- Job: the outside handle arm of a wall-mounted switch.
- Datum: shaft axis at the box wall's outer face; positions are for OFF.
- Shaft: 9 mm square with 1.5 mm corner radii, sides level and upright. Its shoulder holds the lever 2.8 mm off the wall, and its end is riveted over.
- Guard: a bridge 7.4 mm off the wall, 9 to 23 mm ahead of the axis, with stops 29.8 mm below and 24.0 mm above. Between them the arm must turn from 38 degrees below level to 30 above.
- Padlock eye: 9.5 mm hole, 61.5 mm from the axis, 38 degrees below level.
- Grip: slot 16.6 × 3.55 mm at its mouth and 16.2 × 3.1 mm at its floor, 25 mm deep, pointing 23 degrees upward, mid-plane 8.8 mm off the wall. Its 3.2 mm rivet is 81.6 mm ahead, 30.4 mm below and 12 mm from the slot's mouth.
- Load: 70 N at the grip.
- Outdoors; 100,000 a year.

The stops fix the arm's width: only a bar 18.6 mm wide touches both after 68 degrees. It runs straight to the padlock hole, then turns toward the grip.

At 87 mm, 70 N gives 6.1 Nm. In a 3 × 18.6 mm section that is at most 35 MPa, so bending is mild. The same torque bears on the small flats of the square hole, which is why I take S355. At 3 mm thick, the arm passes 1.6 mm under the guard and fills the grip's slot with little play.

The grip's mid-plane lies 4.5 mm further out than the arm's, so the bar is joggled by that much at 40 degrees, beyond the lock hole.

The tang is 16 mm wide. A 1.2 mm shoulder on its lower edge stops the grip at the right depth; the upper edge has a 4 mm notch. A progressive die makes it all, before paint.

The model, in OpenSCAD:

```openscad
// Lever. x runs along the grip, the origin is on the shaft at the arm's outer face, 5.8 mm off the wall, and z points into the box.

$fn = 96;
eps = 0.01;

LEVER_T = 3;
LEVER_HALF = 9.3;
LEVER_HUB = 13;
LOCK_R = 61.5;
LOCK_A = -38;
LOCK_D = 9.5;
GRIP_A = 23;
GRIP_AT = [63.2, -59.9];
GRIP_BACK = -12;
JOGGLE = 4.5;
JOGGLE_A = 40;
JOGGLE_U = -20;
JOGGLE_R = 2.4;
TANG_HALF = 8;
TANG_END = 12.5;
RIVET_D = 3.2;
SQUARE = 9;
SQUARE_R = 1.5;
SQUARE_PLAY = 0.15;

arm = LOCK_A - GRIP_A;
u = GRIP_AT[0];
v = GRIP_AT[1];
top = v + TANG_HALF;
bottom = v - TANG_HALF - 1.2;
slope = tan(arm);
wide = LEVER_HALF / sin(-arm);
knee = u + JOGGLE_U;
foot = knee + JOGGLE / tan(JOGGLE_A);
miter = LEVER_T / 2 * tan(JOGGLE_A / 2);
height = LEVER_T + JOGGLE;

function polar(r, angle) = r * [cos(angle), sin(angle)];
function xy(corner) = [corner[0], corner[1]];
function unit(vector) = vector / norm(vector);

// The points of the arc that rounds corner b, on the way from a to c.
function arc(a, b, c, r) =
    let (
        into = unit(b - a),
        out = unit(c - b),
        turn = atan2(cross(into, out), into * out),
        side = sign(turn),
        setback = r * tan(abs(turn) / 2),
        center = b - into * setback + side * r * [-into[1], into[0]],
        start = atan2(into[1], into[0]) - side * 90,
        steps = ceil(abs(turn) * $fn / 360)
    )
    [for (i = [0 : steps]) center + polar(r, start + turn * i / steps)];

// A closed outline from its corners: [x, y] is sharp, [x, y, r] is rounded.
module outline(corners) {
    n = len(corners);
    polygon([
        for (i = [0 : n - 1])
            each len(corners[i]) == 2
                ? [corners[i]]
                : arc(
                    xy(corners[(i + n - 1) % n]),
                    xy(corners[i]),
                    xy(corners[(i + 1) % n]),
                    corners[i][2]
                )
    ]);
}

// the joggled sheet, longer than the lever at both ends
module sheet() {
    rotate([90, 0, 0])
        linear_extrude(height = 4 * LOCK_R, center = true)
            outline([
                [-2 * LEVER_HUB, LEVER_T],
                [knee + miter, LEVER_T, JOGGLE_R + LEVER_T],
                [foot + miter, LEVER_T - JOGGLE, JOGGLE_R],
                [u + 2 * TANG_END, LEVER_T - JOGGLE],
                [u + 2 * TANG_END, -JOGGLE],
                [foot - miter, -JOGGLE, JOGGLE_R + LEVER_T],
                [knee - miter, 0, JOGGLE_R],
                [-2 * LEVER_HUB, 0]
            ]);
}

module shaft_square() {
    rotate(-GRIP_A)
        offset(r = SQUARE_R)
            offset(delta = -SQUARE_R)
                square(SQUARE + SQUARE_PLAY, center = true);
}

// the lever's outline, seen along the shaft, with its holes
module blank() {
    translate([0, 0, -JOGGLE - eps])
        linear_extrude(height = height + 2 * eps)
            difference() {
                union() {
                    outline([
                        polar(LEVER_HALF, arm - 90),
                        [bottom / slope - wide, bottom, 21],
                        [u + GRIP_BACK - 1, bottom, 1.5],
                        [u + GRIP_BACK, v - TANG_HALF],
                        [u + TANG_END, v - TANG_HALF, 2],
                        [u + TANG_END, top, 2],
                        [u - 5, top, 2],
                        [u - 9, top - 4, 1.5],
                        [u + GRIP_BACK - 1, top - 4, 1.5],
                        [u + GRIP_BACK - 1, top, 1],
                        [top / slope + wide, top, 7],
                        polar(LEVER_HALF, arm + 90)
                    ]);
                    circle(r = LEVER_HUB);
                }
                shaft_square();
                translate(polar(LOCK_R, arm))
                    circle(d = LOCK_D);
                translate(GRIP_AT)
                    circle(r = RIVET_D / 2 + 0.1);
            }
}

intersection() {
    sheet();
    blank();
}
```
